The shaft of a 3,000 r/min motor, 5,000 a year, gives 4 N·m to the driven machine and bears a 400 N side pull 20 mm in front of the mounting face, the datum for all that follows. In front is a Ø19 j6 end, 40 mm long, with a 6 × 32 key and an M6 end thread; behind lie a seal lip on Ø20 at 3 to 9 mm, a 20 mm bore bearing at 11 to 25 mm that fixes the shaft lengthwise, a pressed rotor core with Ø25 bore from 31.4 to 104 mm, driven by tongues 5.9 mm wide and 1.2 mm high from 35 to 100 mm, a sensor magnet with a Ø22 D-shaped bore from 127 to 136.7 mm, in line with those tongues, and a 17 mm bore bearing at 137 to 149 mm. The front bearing's outer ring and seals need room outside Ø28.

The front bearing takes 522 N and the rear one 122 N. Bending peaks at about 20 MPa, at the Ø19.5 run-out groove under the front bearing's rear end, so plain C45 is strong enough. At about 200 HB, though, it is too soft under the seal lip, which rubs at 3.1 m/s and would wear a groove in it, so the Ø20 is induction-hardened to at least 45 HRC (about 420 HB) from 3 to 9 mm. The hard layer is about 1 mm deep and may run on into the circlip groove, 0.7 mm behind, where bending is only 18 MPa. The shaft is turned from bar and milled, then hardened, and last the seats are ground between centres.

The diameters fall from a Ø28 collar toward both ends, so every part slides on from its own end. The collar separates the front bearing from the rotor core, and a circlip groove at 11 mm locks the bearing against it. Bearing seats are 0.006 mm over size, the core's seat 0.05 mm for its press fit. Grooves at the shoulders let the grinding wheel run out.

The end keyway is 3.5 mm deep and closed at both ends. A long keyway, 6 mm wide, takes the core's tongues, and a flat 9.5 mm from the axis turns the sensor magnet to the same line. Both keyways and the flat face one way, so one set-up mills them all.

The part in OpenSCAD (millimetres):

```openscad
// Shaft.

$fn = 96;
eps = 0.01;

LEAD_IN = 0.5;
TAP_DRILL = 5;
FRONT_BEARING = [20, 28.6, 47, 14];
REAR_BEARING = [17, 24.4, 40, 12];
SEAT_PRESS = 0.006;
BEARING_DEPTH = 11;
REAR_BEARING_DEPTH = 137;
CIRCLIP_D = 19;
CIRCLIP_GROOVE_W = 1.3;
SHAFT_D = 19;
SHAFT_L = 40;
END_CHAMFER = 1;
KEY_W = 6;
KEY_L = 32;
KEY_PRESS = 0.025;
KEYWAY_DEPTH = 3.5;
KEY_AT = 20;
END_THREAD = 6;
END_TAPPED = 16;
END_DRILLED = 21;
COLLAR_D = 28;
CORE_SEAT = 25;
CORE_PRESS = 0.05;
SENSOR_SEAT = 22;
SENSOR_FLAT = 9.5;  // the flat is in line with both keyways, and clocks the sensor magnet
TONGUE_W = 5.9;  // the rotor sheets' tongues and their keyway
TONGUE_H = 1.2;
TONGUE_PLAY = 0.1;
RELIEF_W = 2;
RELIEF_DEPTH = 0.25;
CENTRE_DRILL = 2.5;
CENTRE_DEPTH = 5;
CENTRE_SINK = 5.3;
SHEET = 0.5;
SHEETS = 130;
STACK_DEPTH = 35;
STACK = SHEET * SHEETS;
STACK_END = STACK_DEPTH + STACK;
GLUE = 0.05;
BALANCE_T = 4;
BALANCE_RELIEF = 0.4;
SENSOR_MAGNET_DEPTH = 127;

SHAFT_REAR = -REAR_BEARING_DEPTH - REAR_BEARING[3] - 0.5;
COLLAR_AT = -BEARING_DEPTH - FRONT_BEARING[3];
CORE_AT = -STACK_DEPTH + BALANCE_T - BALANCE_RELIEF;
CORE_END = -STACK_END - BALANCE_T;

// Radii of the seats
// Under the seal lip, from z = -3 to -9, the second seat is induction-hardened to at least 45 HRC before it is ground
end = SHAFT_D / 2;
front = (FRONT_BEARING[0] + SEAT_PRESS) / 2;
core = (CORE_SEAT + CORE_PRESS) / 2;
rear = (REAR_BEARING[0] + SEAT_PRESS) / 2;

collar = COLLAR_D / 2;
core_end = CORE_END - 1;
core_lead = CORE_SEAT / 2 - RELIEF_DEPTH;
sensor = SENSOR_SEAT / 2 - GLUE;

// (r, z) from the front end of the shaft to its rear; grooves left out
SHAFT_PROFILE = [
    [0, SHAFT_L],
    [end - END_CHAMFER, SHAFT_L],
    [end, SHAFT_L - END_CHAMFER],
    [end, 0],
    [front, -LEAD_IN],
    [front, COLLAR_AT],
    [collar - 0.3, COLLAR_AT],
    [collar, COLLAR_AT - 0.3],
    [collar, CORE_AT + 0.3],
    [collar - 0.3, CORE_AT],
    [core, CORE_AT],
    [core, core_end],
    [core_lead, core_end - LEAD_IN],
    [core_lead, -SENSOR_MAGNET_DEPTH],
    [sensor, -SENSOR_MAGNET_DEPTH],
    [sensor, -REAR_BEARING_DEPTH + 0.3],
    [sensor - 0.3, -REAR_BEARING_DEPTH],
    [rear, -REAR_BEARING_DEPTH],
    [rear, SHAFT_REAR + 1],
    [rear - LEAD_IN, SHAFT_REAR],
    [0, SHAFT_REAR]
];

// Diameter, low end, high end
SHAFT_GROOVES = [
    [CIRCLIP_D, -BEARING_DEPTH, -BEARING_DEPTH + CIRCLIP_GROOVE_W],
    [FRONT_BEARING[0] - 2 * RELIEF_DEPTH, COLLAR_AT, COLLAR_AT + RELIEF_W],
    [CORE_SEAT - 2 * RELIEF_DEPTH, CORE_AT - RELIEF_W / 2 - 0.1, CORE_AT],
    [SENSOR_SEAT - 2 * RELIEF_DEPTH, -SENSOR_MAGNET_DEPTH - RELIEF_W, -SENSOR_MAGNET_DEPTH],
    [REAR_BEARING[0] - 2 * RELIEF_DEPTH, -REAR_BEARING_DEPTH - RELIEF_W, -REAR_BEARING_DEPTH]
];
TONGUE_FLOOR = CORE_SEAT / 2 - TONGUE_H - TONGUE_PLAY;
TONGUE_WAY = [-STACK_DEPTH - 0.5, -SENSOR_MAGNET_DEPTH - 1];  // centres of the keyway's two ends

// Half section of a blind hole down from z = 0, with the drill's point and, if tapped, the thread's major diameter.
module drilled(d, depth, thread = 0, tapped = 0) {
    mouth = thread > 0
        ? [[thread / 2, eps], [thread / 2, -tapped], [d / 2, -tapped]]
        : [[d / 2, eps]];
    polygon(concat([[0, eps]], mouth, [[d / 2, -depth], [0, -depth - d / 2 * tan(31)]]));
}

// Half section of a 60 degree countersink, r at z = 0.
module countersink(r) {
    polygon([[0, eps], [r + eps * tan(30), eps], [0, -r / tan(30)]]);
}

module half_section() {
    difference() {
        polygon(SHAFT_PROFILE);
        for (g = SHAFT_GROOVES)
            polygon([[g[0] / 2, g[1]], [COLLAR_D, g[1]], [COLLAR_D, g[2]], [g[0] / 2, g[2]]]);
        translate([0, SHAFT_L]) {
            drilled(TAP_DRILL, END_DRILLED, END_THREAD, END_TAPPED);
            countersink(END_THREAD / 2 + 0.5);
        }
        translate([0, SHAFT_REAR]) mirror([0, 1]) {
            drilled(CENTRE_DRILL, CENTRE_DEPTH);
            countersink(CENTRE_SINK / 2);
        }
    }
}

// A round-ended slot on the +y side, from its floor outwards; ends are the z of its two end centres.
module keyway(floor_y, width, ends) {
    translate([0, floor_y + KEY_W, 0])
        rotate([90, 0, 0])
            linear_extrude(height = KEY_W)
                hull()
                    for (z = ends)
                        translate([0, z]) circle(d = width);
}

module shaft() {
    key_slot = KEY_W - KEY_PRESS;
    key_reach = (KEY_L - key_slot) / 2;

    difference() {
        rotate_extrude() half_section();
        keyway(SHAFT_D / 2 - KEYWAY_DEPTH, key_slot, [KEY_AT - key_reach, KEY_AT + key_reach]);
        keyway(TONGUE_FLOOR, TONGUE_W + TONGUE_PLAY, [TONGUE_WAY[0] + eps, TONGUE_WAY[1]]);
        translate([-SENSOR_SEAT / 2, SENSOR_FLAT, -SENSOR_MAGNET_DEPTH])
            mirror([0, 0, 1])
                cube([SENSOR_SEAT, KEY_W, REAR_BEARING_DEPTH - SENSOR_MAGNET_DEPTH + eps]);
    }
}

shaft();
```
